- Job: seal the joint where a robot vacuum's dirt duct meets the front of an upright wall.
- Datum: the centre of the wall's opening, which is 44 mm wide and 19 high with 3 mm corners. The duct has the same opening.
- The duct ends in a flat rim about 1.8 mm wide, parallel to the wall and 1.4 mm from it.
- To one side, another opening in the wall begins 26.1 mm from the datum. The other sides are free.
- The air is up to 5 kPa below the room's pressure and carries dust and hair.
- The seal must stay on the wall while the duct is lowered into place.
- 100,000 a year.

A rim only 1.8 mm wide, on a duct that may land slightly off, needs a soft seal wider than itself. I cut a frame from self-adhesive foam on a steel-rule die; the adhesive holds it to the wall while the duct comes down.

The foam is 2 mm thick. In the 1.4 mm gap it is squeezed by 0.6, or 30 per cent, which takes up unevenness without pushing hard on the duct.

The hole repeats the 44 × 19 opening with its 3 mm corners, so no edge stands in the stream to catch hair. The border is 4 mm wide above and below, which leaves about 2.2 mm beyond the rim, and 3 mm at both sides, which leaves 1.2. That isn't how far off the duct may land, because the rim's inner edge is flush with the hole: as far as the duct is off to one side, the opposite rim slips off the foam. At 0.8 mm off, 1 mm of that rim still seals; at 1.8 mm, none does. If the foam itself is stuck on half a millimetre off the other way, only 0.5 mm seals at 0.8 mm, and none at 1.3 mm. The piece is then 50 × 27 mm. Its sides lie 25 mm from the centre, 1.1 mm short of the neighbouring opening at 26.1. A 4 mm border would end only 0.1 mm short of it. That is less than foam cut on a steel-rule die and stuck on by hand can keep, which is about half a millimetre, so the piece might lap over that opening. Both sides are narrower, so that the piece fits either way round. The outer corners have a 4 mm radius, so that they don't lift easily.

The model, in CadQuery:

```python
"""Duct gasket. x runs along the wall and y up it; the centre of the opening lies at (0, 40.5). The face at z = 0 sticks to the wall."""

import cadquery as cq

DIRT_DUCT = (-22, 22, 31, 50)
GASKET_T = 2

x0, x1, low, high = DIRT_DUCT
center = ((x0 + x1) / 2, (low + high) / 2)

# narrower at the sides, as another opening begins 26.1 from the middle
gasket = (
    cq.Workplane("XY")
    .moveTo(*center)
    .rect(x1 - x0 + 2 * 3, high - low + 2 * 4)
    .extrude(GASKET_T)
    .edges("|Z")
    .fillet(4)
)
opening = (
    cq.Workplane("XY")
    .moveTo(*center)
    .rect(x1 - x0, high - low)
    .extrude(GASKET_T)
    .edges("|Z")
    .fillet(3)
)

result = gasket.cut(opening)
```
